The last piece of a robot arm turns with axis 6 and carries whatever tool the user fits. Datum: tool face z = 0, z outward.

- Tool side to ISO 9409-1-31.5-4-M5: 40 h8 outside, 20 H7 recess at least 6 mm deep, four M5 on a 31.5 mm circle, one 5 H7 dowel hole.
- Reducer output: face at z = −12, 34 mm across, six M3 threads on a 13.5 mm circle, and a 3 mm dowel 13 mm off the axis, in line with one of the threads and opposite the tool's dowel.
- A fixed collar with a 40.6 mm bore surrounds it from z = −14 to −6.
- Drive torque up to 23 N m; payload 6 kg, centred 80 mm beyond the face.
- Tools are changed often.
- 1,000 a year.

Tools come and go on these threads, and a small pin takes part of the torque, so the flange is C45 steel. It is turned, because nearly every fit is round: face, rim and recess in one chucking, then the back.

The standard fixes the front. The 20 mm recess goes down to 9 mm, deeper than required, so that the six M3 heads lie at its bottom, out of the tool's way. A 3 mm web remains under them. At the back a 34 mm rim, 1.5 mm deep, fits over the reducer's output and centres the flange.

Six M3 screws at 2 N m hold 6 × 3,330 × 0.15 × 0.00675 = 20 N m by friction. The dowel shares the last 3 N m of the peak, about 230 N at 13 mm, so it has a round hole and no slot. The 40 mm rim turns 0.3 mm clear of the fixed collar.

The part in build123d (millimetres):

```python
"""Tool flange."""

import math
from collections import namedtuple
from build123d import *

def point(axis, place, level):
    """The point at a level along an axis; place holds the other two coordinates."""
    u, v = place
    return {"x": (level, u, v), "y": (u, level, v), "z": (u, v, level)}[axis]


def facing(axis, place, level, way=1, spin=0):
    """A frame at that point whose z runs along the axis, or against it; spin turns its x from the first coordinate of place toward the second."""
    return Plane(point(axis, place, level), x_dir=point(axis, polar(1, spin), 0), z_dir=point(axis, (0, 0), way)).location


def polar(radius, angle, centre=(0, 0)):
    return centre[0] + radius * math.cos(math.radians(angle)), centre[1] + radius * math.sin(math.radians(angle))


def ring(pcd, count, centre=(0, 0), start=0):
    return [polar(pcd / 2, start + 360 * k / count, centre) for k in range(count)]


FLANGE_FACE = 80
PITCH = {2: 0.4, 3: 0.5, 4: 0.7, 5: 0.8, 6: 1, 8: 1.25, 16: 1.5}
CLEAR = {2: 2.4, 3: 3.4, 4: 4.5, 5: 5.5, 6: 6.6}
TAP_RUNOUT = 3  # pitches of drilled hole under a thread
REAM_STOCK = 0.1
LEAD_IN = 0.5
DOWEL_L, DOWEL_PLAY = {3: 8, 4: 10}, 0.2  # by diameter; each stands one diameter deep in its reducer
DOWEL_RUN = 0.2  # each way along a dowel's slot; this flange has none
Cut = namedtuple("Cut", "name kind axis d start to places angle", defaults=[0])  # kind: drill, tap, ream, bore (milled), seat (H7, with a lead-in) or slot (H9 wide, lying at the angle)
Small = namedtuple("Small", "od flange pcd count body depth face out_d out_pcd pin")
J6_UNIT = Small(64, 9, 57, 8, 50, 26, 11, 34, 13.5, 3)
J6_OUT_SCREWS = ring(J6_UNIT.out_pcd, 6)
J6_OUT_PIN = [(-13, 0)]


def dowel_hole(name, axis, d, face, way, places):
    return Cut(name, "ream", axis, d, face, face + way * (DOWEL_L[d] - d + DOWEL_PLAY), places)


J6_SEAT = 57
FLANGE_D, FLANGE_RECESS, FLANGE_PCD, FLANGE_DOWEL = 40, 20, 31.5, 5  # ISO 9409-1-31.5-4-M5
FLANGE_H, FLANGE_PILOT, FLANGE_FLOOR = FLANGE_FACE - J6_SEAT - J6_UNIT.face, 1.5, 9
FLANGE_SCREWS, FLANGE_PIN = ring(FLANGE_PCD, 4, start=45), [(FLANGE_PCD / 2, 0)]
FLANGE_DRIVE_PIN = dowel_hole("drive pin", "z", J6_UNIT.pin, -FLANGE_H, 1, J6_OUT_PIN)
FLANGE_CUTS = [Cut("tool screws", "tap", "z", 5, 0, -FLANGE_H - FLANGE_PILOT, FLANGE_SCREWS), Cut("tool dowel", "ream", "z", FLANGE_DOWEL, 0, -7, FLANGE_PIN),
               Cut("output screws", "drill", "z", CLEAR[3], -FLANGE_FLOOR, -FLANGE_H - 1, J6_OUT_SCREWS)]


def turned(*profile, mode=Mode.ADD):
    """A body of revolution about z from the corners (diameter, z) of its section; a third number chamfers that corner."""
    revolve(Face(Wire.make_polygon([(d / 2, 0, z) for d, z in chamfered(profile)])), Axis.Z, mode=mode)


def chamfered(profile):
    corners = []
    for before, (d, z, *size), after in zip(profile[-1:] + profile[:-1], profile, profile[1:] + profile[:1]):
        for other in (before, after) if size else ():
            share = size[0] / math.hypot((other[0] - d) / 2, other[1] - z)
            corners.append((d + (other[0] - d) * share, z + (other[1] - z) * share))
        corners += [] if size else [(d, z)]
    return corners


def slot_outline(d):
    with BuildSketch(mode=Mode.PRIVATE) as slot:
        SlotCenterToCenter(2 * DOWEL_RUN, d)
    return slot.face()


def machined(cuts, frame=Location()):
    """Takes the holes, slots, bores and seats of a list out of the part."""
    for cut in cuts:
        r, depth = cut.d / 2, abs(cut.to - cut.start)
        section = [(r, 0), (r, depth)]
        if cut.kind == "tap":
            core = r - PITCH[cut.d] / 2
            section += [(core, depth), (core, depth + TAP_RUNOUT * PITCH[cut.d])]
        elif cut.kind == "seat":
            section = [(r + LEAD_IN, 0), (r, LEAD_IN), (r, depth)]
        elif cut.kind == "ream":
            section += [(r - REAM_STOCK, depth), (r - REAM_STOCK, depth + 1)]
        outline = Wire.make_polygon([(x, 0, z) for x, z in [(0, 0), *section, (0, section[-1][1])]])
        tool = Solid.extrude(slot_outline(cut.d), (0, 0, depth)) if cut.kind == "slot" else Solid.revolve(Face(outline), 360, Axis.Z)
        add([frame * facing(cut.axis, p, cut.start, cut.to - cut.start, cut.angle) * tool for p in cut.places], mode=Mode.SUBTRACT, clean=False)


back = -FLANGE_H - FLANGE_PILOT
with BuildPart() as flange:
    turned((0, -FLANGE_H), (J6_UNIT.out_d, -FLANGE_H), (J6_UNIT.out_d, back, 0.3), (FLANGE_D, back), (FLANGE_D, 0, LEAD_IN), (FLANGE_RECESS, 0, LEAD_IN), (FLANGE_RECESS, -FLANGE_FLOOR), (0, -FLANGE_FLOOR))
    machined([*FLANGE_CUTS, FLANGE_DRIVE_PIN])

result = flange.part
```
